- Needed: 400 a year, four to a hatch.
- Job: the turning pin of a quarter-turn latch in the deck hatch of a rescue craft. A coin turns it from outside, and a steel tongue on its inner end grips under the frame.
- Datum: the floor of a round recess in the hatch, 33.6 mm across; depths run inward.
- Bore: 12.0 mm, reamed, from the floor to 16.7 mm, with a 20 degree lead-in cone 2.5 mm deep.
- Tongue: 3 mm steel, upper face at 17 mm. Its hole is 12.2 mm round with two flats 9.2 apart. A 15 × 1 washer and an M5 × 8 screw hold it from inside.
- The head may rise 5 mm above the floor.
- Load: about 100 N pull from the hatch's gasket; about 1.5 N m to turn.
- No water may pass along the bore. Salt, sand and sun outside.

Mostly round, so I turn it from 6061-T6 bar and mill only the flats and the coin slot. It is anodised, and the head painted to match the hatch.

The 11.9 mm shank runs in the 12 mm bore. A groove with a 9 mm root takes a 9 × 2 O-ring, which has 1.5 mm of room and is squeezed by a quarter. It lies 8 mm down, well past the lead-in cone, and its friction also keeps the latch where it is left.

The head is 30 × 4: it bears on the recess floor against the gasket's pull, and has room for a 12 × 2 slot, 2 mm deep.

At the inner end two flats, 9 mm apart, drive the tongue, and the shoulders above them set its height. The stud ends 0.2 mm short of the tongue's lower face, so the washer clamps the tongue and not the stud. The M5 thread is 8.5 mm deep; the drill's full width ends just at the groove, where 2.4 mm of wall remains.

The part in CadQuery (millimetres):

```python
"""Latch stud. z points out of the hatch, and the floor of the recess lies at z = 12."""

import cadquery as cq

LEDGE = 5
STUD_HEAD, STUD_TOP, STUD_SEAT = 30, 16, 12
STUD_D = 11.9
STUD_GROOVE = 9
STUD_FLATS = 9
STUD_RING_Z = 4
TONGUE = 3


def spin(profile):
    """Revolves a profile of (r, z) about z."""
    return cq.Workplane("XZ").polyline(profile).close().revolve(360, (0, 0, 0), (0, 1, 0))


def groove(r, root, z0, z1):
    return [(r, z0), (root, z0), (root, z1), (r, z1)]


def drilled(z, d, depth, tap, tap_depth):
    """A drilled hole that ends in the drill's point, from z upward; tapped at the mouth."""
    return spin([(0, z), (tap / 2, z), (tap / 2, z + tap_depth), (d / 2, z + tap_depth),
                 (d / 2, z + depth), (0, z + depth + 0.3 * d)])


STUD = [(0, -LEDGE - TONGUE + 0.2), (STUD_D / 2, -LEDGE - TONGUE + 0.2), *groove(STUD_D / 2, STUD_GROOVE / 2, STUD_RING_Z - 1.4, STUD_RING_Z + 1.4),
        (STUD_D / 2, STUD_SEAT), (STUD_HEAD / 2, STUD_SEAT), (STUD_HEAD / 2, STUD_TOP - 0.4), (STUD_HEAD / 2 - 0.4, STUD_TOP), (0, STUD_TOP)]

flats = (
    cq.Workplane("XY", origin=(0, 0, -LEDGE))
    .pushPoints([(0, STUD_FLATS / 2 + 5), (0, -STUD_FLATS / 2 - 5)])
    .rect(20, 10)
    .extrude(-TONGUE)
)
slot = cq.Workplane("XY", origin=(0, 0, STUD_TOP)).slot2D(12, 2, 90).extrude(-2)  # for a coin

result = (
    spin(STUD)
    .cut(flats)
    .cut(drilled(STUD[0][1], 4.2, 10.5, 5, 8.5))
    .cut(slot)
)
```
